Under the handlebar stem of a radio-controlled mower hangs the receiver, and this part holds it to the stem. The stem is a steel tube of 40 mm diameter. Measured rearward from the stem's pivot, the pivot's plate ends at 115 mm and the tube runs on to 375 mm. The receiver is a box of 0.5 kg, 110 mm long, 117 mm high and 48 mm wide, hung to the right of the stem's middle plane. Its left face has two M6 threads, 12 mm deep, at 150 and 210 mm, both 33 mm below the tube's underside; its top lies 16 mm below the tube. Allow for shocks of 10 g in any direction, and for rain. One per machine, 100 a year.

A flat plate edge-on under the tube is enough, laser cut from 3 mm mild steel and welded along the tube's lowest line. It is painted together with the stem after welding, against the rain. No bend is needed, because the receiver's threads face sideways.

The plate runs from 130 to 230 mm behind the pivot. That reaches 20 mm beyond each screw's centre and keeps the weld 15 mm away from the pivot's plate. It is 53 mm deep, 20 mm more than the screws' line, with 8 mm radii at the free corners.

The worst shock is sideways: 50 N at the box's centre, 75 mm below the weld, makes 3.7 Nm. Over 100 × 3 mm that is 25 MPa. The two holes are 6.6 mm, so M6 screws pass with some room for the weld's distortion.

CAD program (build123d, mm):

```python
"""Receiver tab. x points left from the stem's middle plane, y rearward from its pivot, and z up from the underside of the pivot's plate; the tube's underside lies at z = 8."""

from build123d import *

STEM_PLATE_T = 8
RECEIVER_Y, RECEIVER_BOLTS = (130, 230), [(150, -25), (210, -25)]


def side(x=0):
    """Sketched in y and z; it looks to the left."""
    return Plane.YZ.offset(x)


def outline(plane, points, corner=fillet):
    """A closed sketch; a point's third size rounds or chamfers that corner."""
    with BuildSketch(plane) as sketch:
        Polygon(*[p[:2] for p in points], align=None)
        for u, v, size in (p for p in points if len(p) > 2):
            corner(sketch.vertices().sort_by_distance((u, v, 0))[0], size)
    return sketch.sketch


def circles(plane, d, points=((0, 0),)):
    with BuildSketch(plane) as sketch:
        with Locations(*points):
            Circle(d / 2)
    return sketch.sketch


def cut(sketch, depth=None):
    """Cuts a sketch into the piece, against its plane's direction, or right through."""
    extrude(sketch, amount=-depth if depth else 4000, both=not depth, mode=Mode.SUBTRACT)


CLEAR = {3: 3.4, 4: 4.5, 5: 5.5, 6: 6.6, 8: 9, 10: 11, 12: 13.5, 14: 15.5, 16: 17.5}

with BuildPart() as part:
    extrude(outline(side(), [(RECEIVER_Y[0], STEM_PLATE_T), (RECEIVER_Y[0], -45, 8), (RECEIVER_Y[1], -45, 8), (RECEIVER_Y[1], STEM_PLATE_T)]), amount=1.5, both=True)
    cut(circles(side(), CLEAR[6], RECEIVER_BOLTS))

result = part.part
```
